Each drive wheel of an indoor robot has a polyurethane tyre, moulded straight onto this rim.

Positions run outward along the axle from the middle of the tread.
- Tyre: 134 mm inside, 150 outside, 40 wide. It must neither creep nor peel.
- Hub: a flat face at +18, 66 mm across, with six M5 threads on a 52 mm circle, and a pilot of 33.96 mm that runs on to +26.
- A fixed bearing housing, 54 mm across, reaches into the wheel from the inner side as far as +10. The hub's 66 mm flange starts at +12.
- Load: 450 N on the tread, 23 N m of drive torque at most.
- The wheel is taken off from outside, by its screws.
- Needed: 200 a year.

The hub's face lies 18 mm outside the tread's middle and the bearing housing fills the space within, so the rim has to be a dish. A web 6 mm thick sits on the hub face, from +18 to +24, and a 6 mm wall runs back from it under the tyre. The inside is 122 mm across, which clears both housing and hub flange.

It is turned from a 6061 slug. Tread seat, dish and 34 mm pilot bore come from one set-up, so the tyre runs true to the hub. A casting would need the same turning and a pattern as well.

The tread seat is knurled to key the tyre against creep. A knurl has no undercut, so by itself it doesn't keep the tyre's edges from peeling: before moulding, the whole seat, 40 mm wide, is also degreased and coated with a bonding agent for polyurethane on aluminium. The web's faces and the bore are kept free of it, since the web is clamped by friction and the bore has only 0.04 mm of play on the pilot. Six 5.5 mm holes take M5 screws. At peak torque they share 23 / 0.026 = 885 N, about 150 N each, which their clamping holds by friction. The pilot carries the wheel's weight. A slope of 4 mm eases the outer edge beyond the tyre.

CAD program (FreeCAD, mm):

```python
"""Wheel rim."""

import math
import FreeCAD as App
import Part
from FreeCAD import Vector

WHEEL_W = 40
WHEEL_X = 220
RIM_D = 134
BEARING_W = 12
BEARING_X = 202
HUB_X = BEARING_X + 2 * BEARING_W
HUB_PILOT = 34
HUB_PCD = 52
CLEAR = {3: 3.4, 4: 4.5, 5: 5.5, 6: 6.6, 8: 9}


def ring(pcd, count=4, start=45):
    return [(pcd / 2 * math.cos(a), pcd / 2 * math.sin(a)) for a in (math.radians(start + 360 * k / count) for k in range(count))]


def drill(shape, face, spots, d, depth):
    return shape.cut([Part.makeCylinder(d / 2, depth, Vector(x, y, face - depth)) for x, y in spots])


def outline(points):
    points = [Vector(x, 0, z) for x, z in points]
    return Part.Face(Part.makePolygon(points + points[:1]))


HUB_FACE, RIM_WEB = 12, 6

# the knurl that keys the tyre isn't drawn; before moulding, the whole seat is degreased and coated
# with a bonding agent for polyurethane on aluminium, and web and bore are kept free of it
half, web, r, bore = WHEEL_W / 2, HUB_X + HUB_FACE - WHEEL_X, RIM_D / 2, HUB_PILOT / 2
face = web + RIM_WEB
rim = outline([(r - 6, -half), (r, -half), (r, half), (r - 4, face), (bore, face), (bore, web + 0.5), (bore + 0.5, web), (r - 9, web), (r - 6, web - 3)]).revolve(Vector(0, 0, 0), Vector(0, 0, 1), 360)
rim = drill(rim, face, ring(HUB_PCD, 6, 30), CLEAR[5], RIM_WEB)

result = rim
Part.show(result)
```
